The pull-out battery of a mini quadcopter needs a lower shell that holds a 20 x 50 x 6 mm pouch cell and an upright 23.4 x 10.8 x 0.8 mm circuit board just behind its front wall. Taking the middle of the front end's lower edge as datum (y toward the tail), the pack slides in a tunnel 26.5 mm wide and 13.3 mm high, rests against stops at its front corners, and ends at y = 76, some 9 mm outside the tail, where fingers pull it; a lid 1 mm thick closes it at z = 12. Two fixed spring contacts 4 mm wide at x = ±7.5 reach the board through the front wall from above z = 4, pressing with up to 2 N each, and a latch tab 8 mm wide on the lid dips 3.7 mm below the rim at the rear when pressed; plan on 300,000 yearly.

The pouch cell is soft and must be boxed on all sides, yet every gram costs flight time. I mould the shell in ABS with 0.9 mm walls, 26 mm wide at the rim and 0.6 degrees narrower toward the floor, so it draws from the mould and runs in the tunnel with 0.25 mm to each side. An ABS rim can be welded to the lid, which saves screws.

The contacts push the board backward with up to 4 N in all, so two ribs that reach z = 9 mm stand behind its ends and hold it against the front wall. Notches 4.8 mm wide let the contacts through. A low rib behind the cell keeps it from sliding aft.

The rear wall is cut down by 3.7 mm over the latch's width, so that the tab can dip. Three ribs under the tail end, 16 mm long and 0.7 mm proud, give a finger its grip. They lie outside the tunnel when the pack is home.

CAD program (build123d, mm):

```python
"""Battery case."""

import math
from build123d import *

WALL = 1.0
CASE_WALL = 0.9
DRAFT = 1.0
PIN_DRAFT = 0.6
BATTERY_SIZE = (26, 76, 13)
CELL_SIZE, CELL_Y = (20, 50, 6), 9  # lithium polymer pouch 602050
GUARD_BOARD = (23.4, 10.8, 0.8)
LATCH_ROOT = 48
LATCH_WIDTH = 8
LATCH_THICK = 1.8
LATCH_TRAVEL = 6
GRIP_RIBS, GRIP_PITCH, GRIP_RIB, GRIP_RISE = 3, 2.4, 1.0, 0.7
CONTACT_X = 7.5
CONTACT_WIDTH = 4


def tan(degrees):
    return math.tan(math.radians(degrees))


def both_sides(half):
    """A closed counter-clockwise outline from its right half."""
    return [*half, *[(-x, y) for x, y in reversed(half)]]


def inset(points, by):
    """A counter-clockwise outline with each edge moved inward by its own amount."""
    lines = []
    for (ax, ay), (bx, by_), amount in zip(points, [*points[1:], points[0]], by):
        length = math.hypot(bx - ax, by_ - ay)
        nx, ny = (ay - by_) / length, (bx - ax) / length
        lines.append((nx, ny, nx * ax + ny * ay + amount))
    return [((c * e - b * f) / (a * e - b * d), (a * f - c * d) / (a * e - b * d)) for (a, b, c), (d, e, f) in zip([lines[-1], *lines], lines)]


def drafted(points, z, bottom, top, lean=DRAFT, wall=0.0):
    """A prism with this outline at height z, whose sides lean inward as they rise and stand in by wall."""
    leans = lean if isinstance(lean, list) else [lean] * len(points)
    with BuildPart() as prism:
        for level in (bottom, top):
            with BuildSketch(Plane.XY.offset(level)):
                Polygon(*inset(points, [wall * math.hypot(1, tan(a)) + (level - z) * tan(a) for a in leans]), align=None)
        loft(ruled=True)
    return prism.part


def rectangle(x0, x1, y0, y1):
    return [(x0, y0), (x1, y0), (x1, y1), (x0, y1)]


def slab(x0, x1, y0, y1, z0, z1):
    with BuildPart() as block:
        with Locations(((x0 + x1) / 2, (y0 + y1) / 2, (z0 + z1) / 2)):
            Box(abs(x1 - x0), abs(y1 - y0), abs(z1 - z0))
    return block.part


def rib(x0, x1, y0, y1, root, tip):
    """A drafted rib that has these sizes at its tip."""
    return drafted(rectangle(x0, x1, y0, y1), tip, min(root, tip), max(root, tip), math.copysign(PIN_DRAFT, tip - root))


def pair(shape):
    return [shape, shape.mirror(Plane.YZ)]


CASE_RIM = BATTERY_SIZE[2] - WALL
CASE = both_sides([(BATTERY_SIZE[0] / 2 - 0.6, 0), (BATTERY_SIZE[0] / 2, 0.6), (BATTERY_SIZE[0] / 2, BATTERY_SIZE[1] - 0.6), (BATTERY_SIZE[0] / 2 - 0.6, BATTERY_SIZE[1])])


def case_body(wall=0.0):
    outline = rectangle(-BATTERY_SIZE[0] / 2, BATTERY_SIZE[0] / 2, 0, BATTERY_SIZE[1]) if wall else CASE
    return drafted(outline, CASE_RIM, wall, CASE_RIM + wall, -PIN_DRAFT, wall)


def case_notches():
    """Two for the contacts in front, and one behind for the latch."""
    half, sunk = CONTACT_WIDTH / 2 + 0.4, (BATTERY_SIZE[1] - LATCH_ROOT) * tan(LATCH_TRAVEL) + LATCH_THICK - WALL
    return [*pair(drafted(rectangle(CONTACT_X - half, CONTACT_X + half, -12, 1.5), 4, 4, CASE_RIM + 1, -3)),
            drafted(rectangle(-LATCH_WIDTH / 2 - 0.4, LATCH_WIDTH / 2 + 0.4, BATTERY_SIZE[1] - 2, BATTERY_SIZE[1] + 12), CASE_RIM, CASE_RIM - sunk, CASE_RIM + 1, -3)]


GUARD_Y = CASE_WALL + 0.13


def grip_ribs(half, root, tip):
    """Ribs across the pack's end, which stands out of the tail: a thumb on the latch's tab, a finger under the case."""
    ends = [BATTERY_SIZE[1] - 0.3 - k * GRIP_PITCH for k in range(GRIP_RIBS)]
    return [slab(-half, half, y - GRIP_RIB, y, root, tip) for y in ends]


with BuildPart() as case:
    add(case_body())
    add([case_body(CASE_WALL), *case_notches()], mode=Mode.SUBTRACT)
    behind = GUARD_Y + GUARD_BOARD[2] + 0.1
    add(pair(rib(GUARD_BOARD[0] / 2 - 0.9, BATTERY_SIZE[0] / 2 - 0.6, behind, behind + 0.8, 0.5, 9)))
    add(rib(-8, 8, CELL_Y + CELL_SIZE[1] + 0.4, CELL_Y + CELL_SIZE[1] + 1.3, 0.5, 3.8))
    add(grip_ribs(LATCH_WIDTH, 0, -GRIP_RISE))

result = case.part
```
